- Carries the lift motor of a robot arm and lets a fitter set and keep the tension of its belt.
- Datum: motor axis and the top of the stand's deck.
- Stand: M4 threads at x ±37, y ±18; a 64 x 68 mm window through which the motor hangs. Its rear face is 39.4 mm behind the axis at 12 mm below the deck.
- Motor, from below, shaft up: 60 mm flange, pilot 50 x 3, four 5.5 mm holes on a 70 mm circle. About 1.2 kg. Its screws are driven from below.
- Pulley: its hub starts 8.5 mm above the deck.
- Belt: runs forward; working pull up to about 100 N. It needs 4 mm of adjustment.
- Quantity: 400 a year.

The motor has to slide and then stay put. A plate with four slots does the first, and a tab with two jack screws does the second.

I cut it from 3 mm DC01 steel by laser and bend it once, which needs no tooling. The plate is 86 mm wide. Its slots take M4 screws and give the 4 mm of travel. The pilot drops into a 50.3 mm hole, as deep as the plate is thick.

The motor's screws come from below, so their nuts must hold themselves. Four M5 press nuts sit in 6.4 mm holes and stand 2 mm high. Plate and nuts end 5 mm above the deck, 3.5 mm under the pulley's hub.

At the rear the plate bends down into an 18 mm tab, 5 mm behind the stand. Two M4 threads in it, at x ±28, take screws that push on the stand and draw the motor back. Two of them also let the fitter square the motor to the belt. The bend sets the 5 mm: 3 mm in radius inside, it starts 2.2 mm behind the deck's rear edge, and the slots let the plate go 2 mm forward, so the plate lies flat over all 4 mm. With the tab 1 mm closer, the plate would ride up on that edge over the last 0.8 mm of the way forward, by 0.1 mm. Zinc plating keeps rust off.

The part in build123d (millimetres):

```python
"""J3 motor plate."""

import math
from typing import NamedTuple
from build123d import *

ARM_LENGTH = 300
QUILL_Y = -ARM_LENGTH
OVERTRAVEL = 3  # degrees or mm from the end of a working range to its stop
STROKE, TOP_STOP = 200, 10  # the quill's working stroke, and its way up to the stop from the height at which COLLAR_HIGH is taken
BOTTOM_STOP = TOP_STOP - STROKE - 2 * OVERTRAVEL
CLEAR = {3: 3.4, 4: 4.5, 5: 5.5, 8: 9}  # ISO 273 medium
CLINCH = {5: (6.4, 8.7)}  # press nuts: hole, outside
COLLAR_HIGH = 461
CUSHION = 4
BELT_PITCH = 5
PLATE_THICK, SLOT_TRAVEL, JACK_GAP = 3, 4, 5  # the gap keeps the tab's bend off the deck's edge at the front end of the slots
TAB_DEPTH = 18
JACK_DROP = 12


class Belt(NamedTuple):
    teeth: int
    width: float
    large: int  # teeth of the nut pulley
    small: int  # teeth of the motor pulley
    z: float  # lower edge of the pulleys' teeth
    face: float
    dish: float  # in the nut pulley's top: diameter, floor
    floor: float


class Servo(NamedTuple):
    side: float
    corner: float  # across the cut corners
    flange: float
    pilot: float
    pilot_height: float
    pcd: float
    screw: int
    shaft: float
    shaft_length: float
    stator: float
    brake: float
    encoder: float


J3_BELT = Belt(78, 15, 36, 24, 250, 17, 42, COLLAR_HIGH - CUSHION + BOTTOM_STOP)
SERVO_400 = Servo(60, 80, 7, 50, 3, 70, 5, 14, 30, 69, 0, 22)
SERVO_200 = SERVO_400._replace(stator=51, brake=37)
J3_PLATE, J3_SLOT = (86, 36), (37, 18)  # width, length ahead of the motor; slots
J3_JACKS = (-28, 28)


def pitch_radius(teeth):
    return teeth * BELT_PITCH / (2 * math.pi)


def centres(belt):
    """Distance between the two pulleys on which the belt is taut."""
    large, small, span = pitch_radius(belt.large), pitch_radius(belt.small), 100
    for _ in range(20):
        lean = math.asin((large - small) / span)
        span += (belt.teeth * BELT_PITCH - 2 * span * math.cos(lean) - math.pi * (large + small) - 2 * lean * (large - small)) / 2
    return span


def polar(r, angle, x=0, y=0):
    return x + r * math.cos(math.radians(angle)), y + r * math.sin(math.radians(angle))


def ring(pcd, count, start=0, y=0):
    return [polar(pcd / 2, start + k * 360 / count, 0, y) for k in range(count)]


J3_Y = QUILL_Y + centres(J3_BELT)
STAND_REAR = round(J3_Y + 39)
J3_TAB = STAND_REAR + JACK_GAP - J3_Y
size = J3_PLATE
slots = J3_SLOT
tab = J3_TAB
jacks = J3_JACKS
pilot = SERVO_200.pilot
motor_pcd = SERVO_200.pcd
motor_hole = CLINCH[SERVO_200.screw][0]

(width, front), t = size, PLATE_THICK
with BuildPart() as plate:
    with BuildSketch(Plane.YZ) as section:
        Polygon((-front, 0), (tab, 0), (tab, -TAB_DEPTH), (tab + t, -TAB_DEPTH), (tab + t, t), (-front, t), align=None)
        fillet(section.vertices().sort_by_distance((tab + t, t))[0], 2 * t)
        fillet(section.vertices().sort_by_distance((tab, 0))[0], t)
    extrude(amount=width / 2, both=True)
    fillet(plate.edges().filter_by(Axis.Z).group_by(Axis.Y)[0], 4)
    with BuildSketch():
        Circle(pilot / 2 + 0.15)
        with GridLocations(2 * slots[0], 2 * slots[1], 2, 2):
            SlotCenterToCenter(SLOT_TRAVEL, CLEAR[4], rotation=90)
        with Locations(*ring(motor_pcd, 4, 45)):
            Circle(motor_hole / 2)
    extrude(amount=t, mode=Mode.SUBTRACT)
    with BuildSketch(Plane.XZ.offset(-tab)):
        with Locations(*[(x, -JACK_DROP) for x in jacks]):
            Circle(2)
    extrude(amount=-t, mode=Mode.SUBTRACT)

result = plate.part
```
